Turning this screw clamps a power wire in an energy meter. It stands on a fixed brass bar and draws a steel cage upward, which lifts the wire against the bar's underside.

All heights are from the top of the bar.
- The cage has an M3 x 0.5 thread through three layers of sheet. They span 0 to 4.6 mm with the terminal open and 3.6 to 8.2 mm with it shut.
- Above the cage the plastic body has a round bore, 5.3 mm wide at its narrowest, from 8.4 to 15.2 mm. There a lip narrows it to 4.4 mm. The screw goes in from below and must stay captive.
- The screwdriver comes from above through the lip. Electricians carry flat and cross-tipped ones.
- Tightening torque: 0.5 N·m, repeated whenever the meter is rewired.
- Indoor air, -25 to +55 °C.
- Quantity: 500,000 a year.

At 0.5 N·m the thread pulls about 0.5 / (0.2 x 0.003) = 830 N, and the shank carries this as pressure between cage and bar: 830 / 5.03 = 165 MPa, with the twist on top. Hardened 23MnB4 bears that. The steel is ductile before hardening, so head and thread can be formed cold, without chips. Zinc protects it.

The shank is 13 mm long. The cage never climbs above 8.2 mm; the rest of the length brings the head up to where a screwdriver reaches it. The thread runs to 12 mm, so the cage can't run out of it.

The head is 5 mm wide and 2 mm high. It turns freely in the 5.3 mm bore but can't pass the 4.4 mm lip, and its top at 15 mm leaves 0.2 mm beneath that lip.

A slot 0.8 mm wide and deep crosses the whole head for a flat blade. A cross 3.2 mm wide and 1.4 mm deep takes the other kind of driver. The tip is flat, to stand squarely on the brass.

The model, in build123d:

```python
"""Main screw."""

from types import SimpleNamespace
from build123d import *

ADD = Mode.ADD
CUT = Mode.SUBTRACT
DRAFT = 0.6
PLAY = 0.2
BAR_Z = 20.5
MAIN = SimpleNamespace(pitch=8.5, places=10, hole=5.4, mouth=(5.6, 6.5), thread=3, lead=0.5, shank=13, head=5, head_h=2, slot=0.8, slot_h=0.8, cross=3.2, throat=4.4,
                       sheet=1, width=6, length=5.2, opening=3.6, entry=2.7, bar_w=3.4, bar_t=1.5, pin_w=1.5, reach=5.2, drill=2.3)
AUX = SimpleNamespace(pitch=5.08, places=15, hole=4, mouth=(3.9, 5), thread=2, lead=0.4, shank=12, head=3.4, head_h=1.6, slot=0.5, slot_h=0.8, cross=0, throat=2.8,
                      sheet=0.6, width=3.9, length=5, opening=2.8, entry=1.8, bar_w=2.4, bar_t=1.2, pin_w=1.2, reach=4.7, drill=1.9)
for kind in (MAIN, AUX):
    kind.x = [(k - (kind.places - 1) / 2) * kind.pitch for k in range(kind.places)]
    kind.bar_top, kind.mouth_z = BAR_Z + kind.bar_t, BAR_Z - kind.opening / 2
    kind.cage_top = kind.bar_top + 4.6 * kind.sheet
    kind.lip = kind.bar_top + kind.shank + kind.head_h + PLAY  # keeps the screw captive
    kind.guard_w, kind.guard_end = kind.entry - 2 * PLAY, BAR_Z - 2 * kind.opening + PLAY  # the guard shuts the entry under a raised cage


def pad(z0, z1, size, *places, r=0, taper=DRAFT, on=Plane.XY, mode=ADD):
    """Extrudes a circle (diameter), rectangle (x, y) or polygon at each place from z0 to z1; its draft narrows it on the way."""
    with BuildPart(mode=Mode.PRIVATE) as block:
        with BuildSketch():
            if isinstance(size, list):
                Polygon(*size, align=None)
            elif not isinstance(size, tuple):
                Circle(size / 2)
            elif r:
                RectangleRounded(*size, r)
            else:
                Rectangle(*size)
        extrude(amount=abs(z1 - z0), taper=taper if abs(z1 - z0) > 2 else 0)
    add([on.location * Pos(x, y, z0) * Rot(Y=180 * (z1 < z0)) * block.part for x, y in places or [(0, 0)]], mode=mode)


def turned(*corners, mode=ADD):
    """Revolves a polygon of (radius, z) corners about Z."""
    with BuildSketch(Plane.XZ) as half:
        Polygon(*corners, align=None)
    revolve(half.sketch, Axis.Z, mode=mode)


kind = MAIN

top = kind.shank + kind.head_h
with BuildPart() as screw:
    turned((0, 0), (kind.thread / 2, 0), (kind.thread / 2, kind.shank), (kind.head / 2, kind.shank), (kind.head / 2, top), (0, top))
    fillet(screw.edges().sort_by(Axis.Z)[-1], kind.head_h / 4)
    pad(top, top - kind.slot_h, (kind.head, kind.slot), mode=CUT)
    if kind.cross:
        for arms in ((kind.cross, kind.slot), (kind.slot, kind.cross)):
            pad(top, top - 0.7 * kind.head_h, arms, mode=CUT)

result = screw.part
```
